This part carries a robot's turning camera head through the roof without loading the roof. Datum: the top of the 6 mm metal plate below, on the pan axis; y points to the rear.

The plate has M6 threads at (±31, ±31) and a 46 hole. The roof's outer face is at z 3.5, with an opening of 91 × 87. Round the opening lies a foam gasket, 130 × 102 outside and 89 × 85 inside, to be squeezed from 8 to 5.

A fixed post comes down from above. Its foot, 50 across, fills z 23.5 to 43.5, with an O-ring near the top and a flat at y 22, z 32.5. A cable unit, 44.5 across, hangs below it. The head turns above z 44.5; its pods sweep outside a radius of 76, down to z 17. A shove puts 15.2 N m on the post about its axis. Rain; 150 a year.

A pad of 88 × 84 goes through the roof's opening with 1.5 mm to spare and stands on the plate, so the roof carries only the foam's pressure. Around it a flange of 144 × 112 covers the gasket. Its hollow underside, at z = 8.5, leaves the foam 5 mm.

The flange's top is at 12.5, under the pods' sweep. Above it the block starts at 106 square and tapers by 11°; its corners stay within a radius of 69.

The 50 mm bore takes the post's foot and gives the O-ring its wall. Two M6 set screws, 14 mm apart, press on the flat from the rear. The shove changes the force on each by 15.2 / 0.014 = 1,090 N, so they must be tightened well above that. Four M6 screws, their heads sunk in 7 mm deep counterbores, hold the block down. All six screw holes lead into the robot, so rain must be stopped at each: by a bonded seal, 11 across and 1 thick, under each of the four heads, and by thread locker on the set screws, which enter below the O-ring. I mill it from 6061: 150 pieces don't pay for a casting pattern and the machining after it.

CAD program (FreeCAD, mm):

```python
"""Pedestal. z is measured from the floor: the plate's top, z 0 in the brief, is at 627.5 here."""

import math

import FreeCAD as App
import Part
from FreeCAD import Vector

CLEAR = {3: 3.4, 4: 4.5, 5: 5.5, 6: 6.6}  # ISO 273 medium
LEAD_IN = 0.5


def grid(x, y):
    return [(i * x, j * y) for j in (-1, 1) for i in (-1, 1)]


ROOF_Z = 631
SHELL_WALL = 3
BACKING_GAP = 0.5  # under the roof, which the gasket presses down on the plate
HEAD_PLATE_TOP = ROOF_Z - SHELL_WALL - BACKING_GAP
FOOT_GAP = 1  # over the roof, which doesn't carry the head
PEDESTAL_FLANGE, PEDESTAL_FLANGE_TOP, PEDESTAL_TOP = (144, 112, 8), 640, 671  # length, width, corner radius
PEDESTAL_BLOCK, PEDESTAL_TAPER = (106, 106, 15), 11
PEDESTAL_FOOT = ROOF_Z + FOOT_GAP
PEDESTAL_PAD, PEDESTAL_SKIRT, PEDESTAL_SEAL_Z = (88, 84, 8), (132, 104, 8), 636
PEDESTAL_HOLES, PEDESTAL_SINK, PEDESTAL_SINK_D, PEDESTAL_BORE, PEDESTAL_ROOM, PEDESTAL_ROOM_Z = grid(31, 31), 7, 12, 46, 72, 645
PAN_FOOT_D = 50
PAN_FOOT_Z = 651
PAN_LOCK_X = 7
PAN_LOCK_Z = 660
PAN_LOCK_Y = 34
PAN_LOCK_KEY = 8


def outline(length, width, radius, z):
    """A rounded rectangle, centred on the z axis."""
    x, y = length / 2 - radius, width / 2 - radius
    arcs = []
    for i, (cx, cy) in enumerate([(x, y), (-x, y), (-x, -y), (x, -y)]):
        circle = Part.Circle(Vector(cx, cy, z), Vector(0, 0, 1), radius)
        arcs.append(Part.ArcOfCircle(circle, i * math.pi / 2, (i + 1) * math.pi / 2))
    edges = []
    for i, arc in enumerate(arcs):
        edges.append(arc.toShape())
        edges.append(Part.LineSegment(arc.EndPoint, arcs[(i + 1) % 4].StartPoint).toShape())
    return Part.Wire(edges)


def disc(d, z0, z1):
    return Part.makeCylinder(d / 2, z1 - z0, Vector(0, 0, z0))


def pad(size, z0, z1):
    return Part.Face(outline(*size, z0)).extrude(Vector(0, 0, z1 - z0))


length, width, radius = PEDESTAL_BLOCK
inset = (PEDESTAL_TOP - PEDESTAL_FLANGE_TOP) * math.tan(math.radians(PEDESTAL_TAPER))
pedestal = Part.makeLoft([
    outline(length, width, radius, PEDESTAL_FLANGE_TOP),
    outline(length - 2 * inset, width - 2 * inset, radius - inset, PEDESTAL_TOP),
], True, True)
pedestal = pedestal.fuse(pad(PEDESTAL_FLANGE, PEDESTAL_FOOT, PEDESTAL_FLANGE_TOP)).removeSplitter()
pedestal = pedestal.cut(pad(PEDESTAL_SKIRT, PEDESTAL_FOOT, PEDESTAL_SEAL_Z))
pedestal = pedestal.fuse(pad(PEDESTAL_PAD, HEAD_PLATE_TOP, PEDESTAL_SEAL_Z)).removeSplitter()

cuts = [
    disc(PAN_FOOT_D, PAN_FOOT_Z, PEDESTAL_TOP),
    # the fitting bore's lead-in
    Part.makeCone(PAN_FOOT_D / 2, PAN_FOOT_D / 2 + LEAD_IN, LEAD_IN, Vector(0, 0, PEDESTAL_TOP - LEAD_IN)),
    disc(PEDESTAL_BORE, HEAD_PLATE_TOP, PAN_FOOT_Z),
    disc(PEDESTAL_ROOM, HEAD_PLATE_TOP, PEDESTAL_ROOM_Z),
]
for x, y in PEDESTAL_HOLES:
    cuts.append(Part.makeCylinder(PEDESTAL_SINK_D / 2, PEDESTAL_SINK, Vector(x, y, PEDESTAL_TOP - PEDESTAL_SINK)))
    cuts.append(Part.makeCylinder(CLEAR[6] / 2, PEDESTAL_TOP - HEAD_PLATE_TOP, Vector(x, y, HEAD_PLATE_TOP)))
for s in (-1, 1):  # two set screws from the rear lock the post
    place = Vector(s * PAN_LOCK_X, PAN_LOCK_Y, PAN_LOCK_Z)
    cuts.append(Part.makeCylinder(6 / 2, PAN_LOCK_Y / 2, place, Vector(0, -1, 0)))
    cuts.append(Part.makeCylinder(PAN_LOCK_KEY / 2, PAN_LOCK_Y, place, Vector(0, 1, 0)))
for tool in cuts:
    pedestal = pedestal.cut(tool)

result = pedestal.removeSplitter()
Part.show(result)
```
